- Left end of a drive carrier's front: it holds the release button, a rocking catch and the indicator.
- Datum: drive's middle (x), steel front wall's face (y, rearward), bay floor (z). The bay's mouth begins at x -38.5 and is 18.4 high.
- Wall: 0.8 thick, 1.8 holes at (x, z) -31.6, 8.4 and -13.6, 3.5 and 13.3; 0.8 of room behind.
- Button: 11.2 × 11.4 about x -24.7, z 8.4, front at y -9.4, moving 2.4 rearward. Its lugs, 13.2 over all in height, stop at y -6.2.
- Catch: 7.6 high on an upright 1.5 pin at x -15.2, y -1.9, pulled forward with 30 N. The pin's 1.8 head spans z 12.8 to 15.2.
- Indicator: plate 4.0 × 14.3 × 1.1 from x -36.65, two rearward legs 1.9 high at z 4.2 and 12.6.
- The handle's end slants from x -10.75 at y 0 to -17.3 at y -9.4. From it a lip for the catch, 7.6 high about z 8.4, reaches in to x -15.8 between y -5.2 and -3.8.

Five neighbours meet here, so a moulding is the only sensible way to hold them all. It is black PC-ABS, opening to the rear, with walls mostly 1.0 to 1.5 thick and half a degree of draft. Button and catch go in from behind, and the floor at y -6.2 keeps the button's lugs captive.

The button's opening gives 0.14 a side. The right end slants at 35° to match the handle, with a gap of 0.3, and the catch's room breaks through it so that the handle's lip can reach in to the hook.

The pin's hole is stepped: 1.6 for the shank, 1.75 where the head bites, and a 2.0 mouth to start it.

Three 1.6 studs pass through the wall and are heat-staked to heads 0.8 thick, which fills the room behind. If the two right-hand studs carry all 30 N, they see 7.5 MPa. The left and lower rear edges have 0.5 lead-ins for the bay.

The part in FreeCAD (millimetres):

```python
"""Button housing."""

import FreeCAD as App
import Part
from FreeCAD import Vector
from math import radians, tan

HEIGHT, FRONT = 16.8, -9.4
MID = HEIGHT / 2
DRAFT, PLAY, SLIP, CORNER = 0.5, 0.2, 0.1, 0.4
SHEET = 0.8
LIGHT_ZS = (MID - 4.2, MID + 4.2)
HOUSING_LEFT = -37.9
HOUSING_TIP = -11.1
HOUSING_EDGE = (0.5, 0.3)
SPLIT_ANGLE = 35
RIM, POCKET, WELL_LEFT = 1.1, 1.2, -31.5
LAMP_XS, LAMP_CHAMFER, LAMP_GAP = (-36.8, -32.5), 1, 0.15
BUTTON_X = -24.7
BUTTON_SIZE = (11.2, 11.4)
BUTTON_CORNER = 0.8
EDGE = 0.25
WALL, THIN_WALL, ROOM_XS, LEAD_IN = 1.5, 1.2, (-30.65, -17.7), 0.5
LEG_RIGHT, LEG_HIGH = -33.6, 1.9  # the light's legs at their roots
SHOULDER_Y = -6.2
STUDS, STUD_D, STUD_HEAD = [(-31.6, MID), (-13.6, MID - 4.9), (-13.6, MID + 4.9)], 1.6, (2.8, SHEET)
PIN_AT, PIN_MOUTH = (-15.2, -1.9), 2
PIN_D = 1.5
PIN_ZS = (1, 12.8, 15.2)
PIN_SEAT = 1.75
CATCH_HIGH = 7.6


def about(middle, size):
    return middle - size / 2, middle + size / 2


def split(y):
    """A point of the slanted seam between the housing and the lever."""
    return HOUSING_TIP + y * tan(radians(SPLIT_ANGLE)), y


def panel(us, vs, y, r=0, inset=0):
    """Sketches a rectangle between two pairs of limits."""
    left, right = us[0] + inset, us[1] - inset
    low, high = vs[0] + inset, vs[1] - inset
    corners = [(left, low, 1, 1), (right, low, -1, 1), (right, high, -1, -1), (left, high, 1, -1)]
    if not r:
        points = [Vector(x, y, z) for x, z, _, _ in corners]
        return Part.makePolygon(points + points[:1])
    r -= inset
    bend = r * (1 - 0.5**0.5)
    arcs = []
    for i, (x, z, dx, dz) in enumerate(corners):
        on_side = Vector(x, y, z + dz * r)
        on_level = Vector(x + dx * r, y, z)
        middle = Vector(x + dx * bend, y, z + dz * bend)
        arcs.append((on_side, middle, on_level) if i % 2 == 0 else (on_level, middle, on_side))
    edges = []
    for i, arc in enumerate(arcs):
        edges.append(Part.Arc(*arc).toShape())
        edges.append(Part.LineSegment(arc[2], arcs[(i + 1) % 4][0]).toShape())
    return Part.Wire(edges)


def draft_at(depth):
    return depth * tan(radians(DRAFT))


def drafted(us, vs, depth, r=0):
    """A block that narrows from the rear toward the front."""
    return Part.makeLoft([panel(us, vs, 0, r), panel(us, vs, -depth, r, draft_at(depth))], True, True)


def straight(us, vs, y, depth, r=0):
    """A block that runs from y toward the front."""
    return Part.Face(panel(us, vs, y, r)).extrude(Vector(0, -depth, 0))


def lamp_corners():
    left, right, low, high = LAMP_XS[0], LAMP_XS[1], RIM, HEIGHT - RIM
    return [(left, low), (right - LAMP_CHAMFER, low), (right, low + LAMP_CHAMFER), (right, high), (left, high)]


def housing_rooms():
    """The hollows that open to the rear."""
    rooms = [  # a cell for each light
        drafted((LAMP_XS[0], LAMP_XS[1] - SLIP), zs, -FRONT - POCKET - 1, CORNER)
        for zs in ((WALL, MID - THIN_WALL / 2), (MID + THIN_WALL / 2, HEIGHT - WALL))
    ]
    button = drafted(ROOM_XS, (WALL, HEIGHT - WALL), -SHOULDER_Y, CORNER)
    catch = drafted((BUTTON_X, HOUSING_TIP + 1), about(MID, CATCH_HIGH + 2 * PLAY), -FRONT - 1.8)
    return button.multiFuse([catch] + rooms)


def pin_hole():
    steps = [
        Part.makeCylinder(d / 2, HEIGHT - z, Vector(*PIN_AT, z))
        for d, z in ((PIN_D + SLIP, 0), (PIN_SEAT, PIN_ZS[1]), (PIN_MOUTH, PIN_ZS[2]))
    ]
    return steps[0].multiFuse(steps[1:])


staked = True

opening = [size + 1.4 * PLAY for size in BUTTON_SIZE]
outline = (HOUSING_LEFT, 0), (0, HEIGHT)
edge_depth = -FRONT - HOUSING_EDGE[0]
housing = Part.makeLoft(
    [
        panel(*outline, 0, CORNER),
        panel(*outline, -edge_depth, CORNER, draft_at(edge_depth)),
        panel(*outline, FRONT, CORNER, draft_at(-FRONT) + HOUSING_EDGE[1]),
    ],
    True,
    True,
)

# the left and lower rear edges lead into the bay
corner, rear = Vector(HOUSING_LEFT, 0, 0), Vector(0, LEAD_IN, 0)
for side, along in (
    (Vector(LEAD_IN, 0, 0), Vector(0, 0, HEIGHT)),
    (Vector(0, 0, LEAD_IN), Vector(-HOUSING_LEFT, 0, 0)),
):
    diamond = Part.makePolygon([corner - side, corner - rear, corner + side, corner + rear, corner - side])
    housing = housing.cut(Part.Face(diamond).extrude(along))

# the seam with the lever; its tip is blunted
seam = [(split(-CORNER)[0], 0), split(-CORNER - 0.1), split(FRONT), (1, FRONT), (1, 0)]
seam = Part.makePolygon([Vector(x, y, 0) for x, y in seam + seam[:1]])
housing = housing.cut(Part.Face(seam).extrude(Vector(0, 0, HEIGHT)))

# seat of the indicator face, well round the button
corners = lamp_corners()
seat = Part.makePolygon([Vector(x, FRONT, z) for x, z in corners + corners[:1]])
seat = Part.Face(seat).extrude(Vector(0, POCKET, 0))
seat_edges = [
    edge
    for edge in seat.Edges
    if abs(edge.tangentAt(edge.FirstParameter).y) > 0.9
    and (edge.CenterOfMass.x < LAMP_XS[0] + 0.01 or edge.CenterOfMass.z > HEIGHT - RIM - 0.01)
]
seat = seat.makeFillet(EDGE, seat_edges)
well = straight(
    (WELL_LEFT, BUTTON_X + BUTTON_SIZE[0] / 2 + PLAY), (RIM, HEIGHT - RIM), FRONT, -POCKET, CORNER
)
housing = housing.cut(seat).cut(well)

# openings for the button and the light's legs
through = SHOULDER_Y - FRONT
openings = [straight(about(BUTTON_X, opening[0]), about(MID, opening[1]), SHOULDER_Y, through, BUTTON_CORNER)]
for z in LIGHT_ZS:
    openings.append(
        straight((LAMP_XS[0], LEG_RIGHT + LAMP_GAP), about(z, LEG_HIGH + PLAY), SHOULDER_Y, through)
    )
for hole in openings:
    housing = housing.cut(hole)

housing = housing.cut(housing_rooms()).cut(pin_hole())

# studs, heat-staked behind the front wall
stud_length = SHEET + (0 if staked else STUD_HEAD[1] * (STUD_HEAD[0] / STUD_D) ** 2)
for x, z in STUDS:
    housing = housing.fuse(Part.makeCylinder(STUD_D / 2, stud_length, Vector(x, 0, z), Vector(0, 1, 0)))
    if staked:
        housing = housing.fuse(
            Part.makeCylinder(STUD_HEAD[0] / 2, STUD_HEAD[1], Vector(x, SHEET, z), Vector(0, 1, 0))
        )

result = housing.removeSplitter()
Part.show(result)
```
